One member joins the two halves of a wide field robot and carries its tool hitch.

Positions are from the robot's middle, positive to the right.

- Left end, at −1,291 mm: a round pivot sleeve, 177.8 mm outside, with a 148 mm tail that enters by 25 mm.
- Right end, at +1,645: a flat flange.
- Hitch, mast and bumper plates, with 180 mm round holes, are slid on and fixed near 0, ±435 and ±900.
- Thirteen hoses and cables run inside from the left. Five leave upward at +200 through an opening of 50 mm.

Worst standing load: 11.5 kNm of bending and 12.5 kNm of twist; the right end alone holds the twist. Allow double for bumps. Water will get in, and nobody can repaint the inside. Fifty are built each year.

Twist is as large as bending here, and the lines need a clear way through, so a round tube suits both. The plates' holes and the sleeve call for 177.8 mm outside. With a 12.5 mm wall the bore is 152.8, which takes the sleeve's tail as a backing for the weld.

At double load, bending gives 92 MPa and twist 50 MPa in shear: 126 MPa combined, against 355 for the steel. The outlet raises that locally. Standing still, and if the full twist passes it, its edge may see about 46 + 4 × √(23² + 25²) = 182 MPa, as the peaks from bending and twist lie at different points of it. Double load, 364 MPa, would just pass the yield point there, so I would measure strain on the first one.

The tube is sawn to 2,936 mm and otherwise left as rolled. The plates' holes allow for its tolerance, so it needs no turning.

A jig drills the 50 mm outlet in the top and three 10 mm drains in the underside, one near each end and one at +300. The inside is waxed after coating.

The model, in build123d:

```python
"""Beam. Waxed inside after coating; what water gets in runs out of its drain holes"""

from build123d import *

HEAVY = 20
MODULE_W = 700
MODULE_Y = 2015
HALF_W = MODULE_W / 2
INNER_Y = MODULE_Y - HALF_W
BEAM_D = 177.8
BEAM_WALL = 12.5
SLEEVE_L = 350
THRUST_T = 4
SLEEVE_Y = -INNER_Y + HEAVY + THRUST_T
BEAM_FROM, BEAM_TO = SLEEVE_Y + SLEEVE_L, INNER_Y - HEAVY
OUTLET_Y = 200
OUTLET_D = 50
DRAIN_D, DRAINS_Y = 10, (BEAM_FROM + 45, 300, BEAM_TO - 45)  # in the beam's underside


def tube_section(d, wall):
    with BuildSketch() as sketch:
        Circle(d / 2)
        Circle(d / 2 - wall, mode=Mode.SUBTRACT)
    return sketch.sketch


def circles(d, spots):
    with BuildSketch() as sketch:
        with Locations(*[tuple(spot) for spot in spots]):
            Circle(d / 2)
    return sketch.sketch


def side_plane(y=0):
    """Seen from the left: x and z as they are, at that y. Its normal is -y."""
    return Plane.XZ.offset(-y)


with BuildPart() as beam:
    extrude(side_plane(BEAM_TO) * tube_section(BEAM_D, BEAM_WALL), BEAM_TO - BEAM_FROM)
    extrude(circles(OUTLET_D, [(0, OUTLET_Y)]), BEAM_D, mode=Mode.SUBTRACT)
    extrude(circles(DRAIN_D, [(0, y) for y in DRAINS_Y]), -BEAM_D, mode=Mode.SUBTRACT)

result = beam.part
```
